For ground tests a box with plugs and a stop button hangs over the front edge of a spacecraft's deck, and this part is both its roof and its hanger; one is needed a year. Measured from the deck's top and front edge, two M6 threads lie 240 mm apart and 96 mm behind the edge, while the box is 298 mm wide, has its open top at 86 mm height, and reaches from 45 to 206 mm in front of the edge. Leads come out of the box's back just above deck level and need 80 mm behind it before they turn sideways; box and plugs weigh about 5 kg, and people work round it before it goes into a vacuum chamber.

One strip of 3 mm 5052 sheet, cut by laser and bent three times, makes foot, upright, roof and front lip. The alloy bends without cracking and can be welded to the box's top edge. It is painted white after that.

The foot is screwed down behind the deck's edge. The upright follows directly, so there are 111 mm between it and the box's back, more than the leads' 80. The roof's underside lies at 86 mm, level with the box's top.

A width of 322 mm covers the box with 12 mm to spare on each side. The lip turns down 2.5 mm in front of it, stiffens the free edge and hides the box's rim. But its bend begins 204 mm in front of the deck's edge, and with an inner radius of 4.5 mm it is already 0.5 mm down at 206 mm, where the box ends. So the roof as drawn rides on the box's front rim and doesn't lie flat: its flat must be 268 mm long instead of 266, which puts the lip 4.5 mm in front of the box.

The box's 50 N act about 190 mm in front of the upright, which makes 9.5 N m. Across 322 mm of 3 mm sheet that is 20 MPa. The cut edges are chamfered 0.25 mm by hand for the people beside it.

The part in CadQuery (millimetres):

```python
"""Test box roof. x runs forward from the foot's rear edge, which lies 110 mm behind the deck's front edge; z = 0 is the deck's top."""

import cadquery as cq

DEBURR = 0.25  # a cut edge that is broken by hand, on a piece too large to tumble

t = 3
width = 322
foot, riser, top, lip = 36, 74, 266, 18  # the legs' flat lengths, between the bends
bend_radius = 1.5 * t
outer_radius = bend_radius + t

piece = (
    cq.Workplane("XZ")
    .line(foot, 0)
    .tangentArcPoint((outer_radius, outer_radius))
    .line(0, riser)
    .tangentArcPoint((bend_radius, bend_radius))
    .line(top, 0)
    .tangentArcPoint((bend_radius, -bend_radius))
    .line(0, -lip)
    .line(t, 0)
    .line(0, lip)
    .tangentArcPoint((-outer_radius, outer_radius))
    .line(-top, 0)
    .tangentArcPoint((-outer_radius, -outer_radius))
    .line(0, -riser)
    .tangentArcPoint((-bend_radius, -bend_radius))
    .line(-foot, 0)
    .close()
    .extrude(width / 2, both=True)
)

# The sides and both tips are deburred all round
lip_tip = (foot + outer_radius + top + 2 * bend_radius + t / 2, 0, outer_radius + riser - lip)
cut_faces = cq.StringSyntaxSelector("<Y or >Y or <X") + cq.NearestToPointSelector(lip_tip)
piece = piece.faces(cut_faces).edges().chamfer(DEBURR)

holes = cq.Workplane("XY").pushPoints([(14, -120), (14, 120)]).circle(6.6 / 2).extrude(t)

result = piece.cut(holes)
```
